Two of these, one turned to the rear, close a delivery robot's bridge-shaped head; 4,000 a year. Positions for the front one, in mm: x, y rearward from the centre, z from the floor.

- Its twin meets it at y=0.
- Crossbar underside at z=1077, with M4 nuts at (±110,-58).
- Below, it carries on from the pillars' liners, which end at z=1010 with inner faces at x=±192. White covers begin at x=±212.
- Food on the top tray needs the space below z=1065 between the pillars.
- A glossy face lies in front, leaning back 7 degrees, its middle at (0,-133,1148). Four 6 mm bosses on a 226 x 38 pattern end 12 behind its surface; their screws come from inside.
- The front face carries a display, 165 x 100, whose back is 14.5 behind the surface.
- A separate lid covers the top.
- It is wiped daily and sometimes knocked.

One shape for front and rear means one tool for both, so I give the rear frame the display's opening too, although nothing fills it there. It is moulded in black ABS, 3 mm thick, and drawn forward.

The underside is an arch at z=1073. It carries on the liners' flare, comes down beside the pillars to z=1010.4 and turns up in front into a chin, so the head reads as one piece with the pillars and leaves the tray's space free.

The chin is plain under the face's lower corners, with no hole or recess. Even a blind well 6 mm wide and 7 deep would keep grease and crumbs that a cloth can't reach, right above the top tray.

Four cups take the face's bosses. Their floors are parallel to the leaning face, so the screws pull it on squarely. The opening behind the face clears the display by nearly 13 mm at each side and runs on under the lid.

The long surfaces along the draw have draft. Where the twins meet, it leaves a faint ridge. The two crossbar holes run across the draw and are drilled afterwards.

The model, in build123d:

```python
"""Head frame."""

import math
from functools import cache
from build123d import *

WALL, GLOSS_WALL, SEAM = 3, 2.5, 0.4
RIM_X = 212
CROWN_R = 900
LINER_X = 192
LINER_FLAT = 62
LINER_TOP = 1010
LINER_ROWS = [(440, 170, 130), (556, 73, 114), (672, 55, 108), (788, 52, 107), (904, 52, 107), (1020, 52, 107)]  # z, flare radius, half depth
HEAD_LOW, HEAD_WIDEST, CHIN_Y, CHIN_R, ARCH_R, HEAD_DRAFT = 1073, 1075, 85, 150, 28, 1
HEAD_ROWS = [(0, 142, 1226, 600), (27, 142, 1226, 600), (54, 141, 1226, 600), (81, 139, 1226, 620), (108, 136, 1225.5, 680),
             (135, 131, 1224, 800), (162, 123, 1217, 1100), (189, 113, 1204, 2000), (216, 103, 1194, 5000)]  # x, half depth, top, radius of the front
HEAD_CORNER = 34
GLOSS_LOW = (117, 1087)
GLOSS_TIP = (171, 1181)
SCREEN_Y = -133
SCREEN_Z = 1148
SCREEN_TILT = 7
DISPLAY_W = 165
DISPLAY_H = 100
FACE_SCREWS, FACE_BOSS = (226, 38), 12
FRAME_SCREWS = (110, 58)
CLEAR = {3: 3.4, 4: 4.5, 5: 5.5, 6: 6.6}
CUT, KEEP = Mode.SUBTRACT, Mode.INTERSECT
X, Y, Z = Vector(1, 0, 0), Vector(0, 1, 0), Vector(0, 0, 1)


def tan(degrees):
    return math.tan(math.radians(degrees))


def grid(size, y=0):
    """The four corners of a pattern about (0, y)."""
    return [(i * size[0] / 2, y + j * size[1] / 2) for i in (-1, 1) for j in (-1, 1)]


def mirrored(points):
    """A half outline, followed by its mirror image."""
    return [*points, *((-x, y) for x, y in points[::-1] if x)]


def pin(at, way, d, length, draft=0.0):
    """A round boss or hole that starts at a point with diameter d, and widens by its draft along way."""
    if draft:
        return Solid.make_cone(d / 2, d / 2 + length * tan(draft), length, Plane(at, z_dir=way))
    return Solid.make_cylinder(d / 2, length, Plane(at, z_dir=way))


FACE = Plane((0, SCREEN_Y, SCREEN_Z), x_dir=X, z_dir=Z.rotate(Axis.X, 90 - SCREEN_TILT))
FACE_HOLES = [FACE.from_local_coords((u, v, -FACE_BOSS)) for u, v in grid(FACE_SCREWS)]


@cache
def head_body(inset, draft=0):
    """The bridge's outside: lofted across the robot through rounded sections, deepest and highest in the middle. A draft ridges it at the seam."""
    rows = [*((-r[0], *r[1:]) for r in HEAD_ROWS[:0:-1]), *HEAD_ROWS]
    with BuildPart() as body:
        for k, (x, depth, top, front) in enumerate(rows):
            before, after = rows[max(k - 1, 0)], rows[min(k + 1, len(rows) - 1)]
            depth, top = (v - inset * math.hypot(1, (after[i] - before[i]) / (after[0] - before[0])) for i, v in ((1, depth), (2, top)))
            wide = lambda z: depth - front + math.sqrt(front**2 - (z - HEAD_WIDEST) ** 2)
            low, shoulder = LINER_TOP - 15 - inset, top - wide(top) ** 2 / (2 * CROWN_R)
            with BuildSketch(Plane.YZ.offset(x)) as section:
                with BuildLine():
                    Line((-wide(low), low), (wide(low), low))
                    for s in (1, -1):
                        ThreePointArc((s * wide(low), low), (s * depth, HEAD_WIDEST), (s * wide(shoulder), shoulder))
                        if draft:
                            TangentArc((0, top), (s * wide(shoulder), shoulder), tangent=(s, -tan(draft)))
                    if not draft:
                        ThreePointArc((wide(shoulder), shoulder), (0, top), (-wide(shoulder), shoulder))
                make_face()
                fillet(section.vertices().filter_by_position(Axis.Y, shoulder - 0.01, shoulder + 0.01), HEAD_CORNER - inset)
        loft()
    return body.part


@cache
def arch(grow):
    """The front half of the opening under the head: it carries on the liners' flare and turns up into a chin."""
    with BuildPart() as air:
        with BuildSketch(Plane.XY.offset(LINER_TOP - 60)):
            with BuildLine():
                side = Line((LINER_X + grow - (LINER_FLAT + 10) * tan(HEAD_DRAFT), 10), (LINER_X + grow, -LINER_FLAT))
                flare = JernArc(side @ 1, side % 1, LINER_ROWS[-1][1] - grow, 56)
                tail = IntersectingLine(flare @ 1, flare % 1, Edge.make_line((0, -165), (500, -165)))
                mirror([side, flare, tail], Plane.YZ)
                for end in (side @ 0, tail @ 1):
                    Line(end, (-end.X, end.Y))
            make_face()
        extrude(amount=250, dir=Z)
        with BuildSketch(Plane.YZ):
            with BuildLine():
                roof = Line((20, HEAD_LOW + grow - 20 * tan(HEAD_DRAFT)), (-CHIN_Y, HEAD_LOW + grow + CHIN_Y * tan(HEAD_DRAFT)))
                chin = JernArc(roof @ 1, roof % 1, CHIN_R - grow, -38)
                Polyline(chin @ 1, ((chin @ 1).X, 900), (20, 900), roof @ 0)
            make_face()
        extrude(amount=400, both=True, mode=KEEP)
        fillet([e for e in air.edges() if (e @ 0.5).Z > HEAD_LOW - 2 and abs((e @ 0.5).X) > 150 and abs((e % 0.5).Z) < 0.7], ARCH_R + grow)
    return air.part


def gloss_edge(z):
    """Half the width of the glossy covers at a height: their edge runs straight from the chin over the shoulder."""
    (x0, z0), (x1, z1) = GLOSS_LOW, GLOSS_TIP
    return x0 + (x1 - x0) * (z - z0) / (z1 - z0)


def frame_cups(d, depth):
    """Cups in the frame that take the face's bosses; their floors lie parallel to the screen."""
    with BuildPart() as cups:
        add([pin(p + Y * 6, -Y, d, 30, 2) for p in FACE_HOLES])
        split(bisect_by=FACE.offset(-FACE_BOSS - depth), keep=Keep.TOP)
    return cups.part


drilled = True

# Its draft leaves a faint ridge where the two frames meet
with BuildPart() as room:
    add(head_body(WALL, HEAD_DRAFT))
    add([arch(WALL), frame_cups(15, GLOSS_WALL)], mode=CUT)
with BuildPart() as frame:
    add(head_body(0, HEAD_DRAFT))
    with BuildSketch(Plane.XY.offset(LINER_TOP + SEAM)):
        with Locations((0, -SEAM / 2)):
            Rectangle(2 * (RIM_X - SEAM), 200, align=(Align.CENTER, Align.MAX))
    extrude(amount=250, mode=KEEP)
    add([arch(0), frame_cups(10, 0)], mode=CUT)
    add(room.part, mode=CUT)
    with BuildSketch(Plane.XZ.offset(-5)):  # open behind the face and under the glossy top
        x, low, high, gap = DISPLAY_W / 2 + 14, SCREEN_Z - DISPLAY_H / 2 - 7, GLOSS_TIP[1] - 4, 1.7
        Polygon(*mirrored([(x, low), (x, high), (gloss_edge(high) + gap, high), (gloss_edge(1240) + gap, 1240)]), align=None)
    extrude(amount=170, taper=0.55, mode=CUT)
    add([pin(p - Y * 2, Y, 3.8, 7) for p in FACE_HOLES], mode=CUT)
    if drilled:
        add([pin((s * FRAME_SCREWS[0], -FRAME_SCREWS[1], HEAD_LOW), Z, CLEAR[4], 6) for s in (-1, 1)], mode=CUT)

result = frame.part
```
